The main power switch of an explosion-proof vehicle sits high on the left side of its tower, in a panel that closes an opening and carries the switch.

- Opening: 253 × 182 mm in 2.5 mm sheet, outside flush.
- Behind each corner is a lug, 6 mm thick, with a plain 7 mm hole 15 mm from both edges. It reaches 12 mm toward the middle and 12 mm to each side.
- Switch: 2.7 kg, body 140 × 116 × 100 mm, lying against the panel's inner face. Its axis is 5.5 mm toward the vehicle's front and 5 mm above the opening's centre. Four M5 threads lie at ±61 and ±48 mm from that axis.
- A dial of 85 mm diameter stands through the panel and turns by hand.
- The nuts behind the lugs are reached from inside the tower; nothing at the corners should be undone from outside.
- 40 a year.

The switch hangs on this panel, so stiffness matters more than on a plain cover. I use 2.5 mm S235, laser-cut and bent to 250 × 179 mm over the folds, with 14 mm flanges folded inward on all four sides. They end 30 mm from the corners to clear the lugs.

An 87 mm hole gives the dial 1 mm all round, and four 5.5 mm holes take the switch's screws. Both patterns sit off centre by 5.5 and 5 mm, as the switch does.

The corners have no holes. Studs welded to the inner face pass through the lugs and take nuts inside the tower, so nobody can take the panel off from outside.

CAD program (CadQuery, mm):

```python
"""Isolator panel."""

import cadquery as cq

SKIN = 2.5
SKIN_R = 2.5
PANEL_GAP, PANEL_DEPTH, PANEL_INSET = 1.5, 14, 15
TOP_PANEL, TOP_PANEL_AT = (253, 182), (-612.5, 979)
LUG_END = 12
ISOLATOR_AT = (-618, 984)
ISOLATOR_BOLTS = (61, 48)
DIAL_HOLE = 87
CLEAR = {3: 3.4, 4: 4.5, 5: 5.5, 6: 6.6, 8: 9, 10: 11, 12: 13.5}
Z = cq.Vector(0, 0, 1)


def four(x, y, about=(0, 0)):
    return [(about[0] + i * x, about[1] + j * y) for i, j in ((1, 1), (-1, 1), (-1, -1), (1, -1))]


def pan(blank, edges):
    """A panel with its face on z = 0 and a flange along each edge; edges run anticlockwise, with a relief at each end."""
    root, relief = SKIN + SKIN_R + 2, 3  # the notches keep the bends from tearing
    bend = SKIN + SKIN_R
    panel = blank
    for a, b in edges:
        way = cq.Vector(*b) - cq.Vector(*a)
        start = cq.Plane(origin=(*a, 0), xDir=Z.cross(way), normal=way)
        notch = (
            cq.Workplane(start)
            .workplane(offset=-relief)
            .rect(2 * root, 4 * SKIN)
            .extrude(way.Length + 2 * relief)
        )
        flange = (
            cq.Workplane(start)
            .moveTo(0, PANEL_DEPTH)
            .lineTo(0, bend)
            .tangentArcPoint((bend, 0), relative=False)
            .lineTo(root, 0)
            .lineTo(root, SKIN)
            .lineTo(bend, SKIN)
            .tangentArcPoint((SKIN, bend), relative=False)
            .lineTo(SKIN, PANEL_DEPTH)
            .close()
            .extrude(way.Length)
        )
        panel = panel.cut(notch).union(flange)
    return panel


def plain_pan(opening, inset=PANEL_INSET):
    """A rectangular panel for an opening; its flanges stop short of the lugs in the corners."""
    x, y = (size / 2 - PANEL_GAP for size in opening)
    short = inset + LUG_END + 3
    blank = cq.Workplane("XY").rect(2 * x, 2 * y).extrude(SKIN).edges("|Z").fillet(1.5)
    return pan(blank, [((short - x, -y), (x - short, -y)), ((x, short - y), (x, y - short)), ((x - short, y), (short - x, y)), ((-x, y - short), (-x, short - y))])


dial = (TOP_PANEL_AT[0] - ISOLATOR_AT[0], ISOLATOR_AT[1] - TOP_PANEL_AT[1])
result = (
    plain_pan(TOP_PANEL)
    .pushPoints([dial])
    .circle(DIAL_HOLE / 2)
    .pushPoints(four(*ISOLATOR_BOLTS, dial))
    .circle(CLEAR[5] / 2)
    .cutBlind(SKIN)
)
```
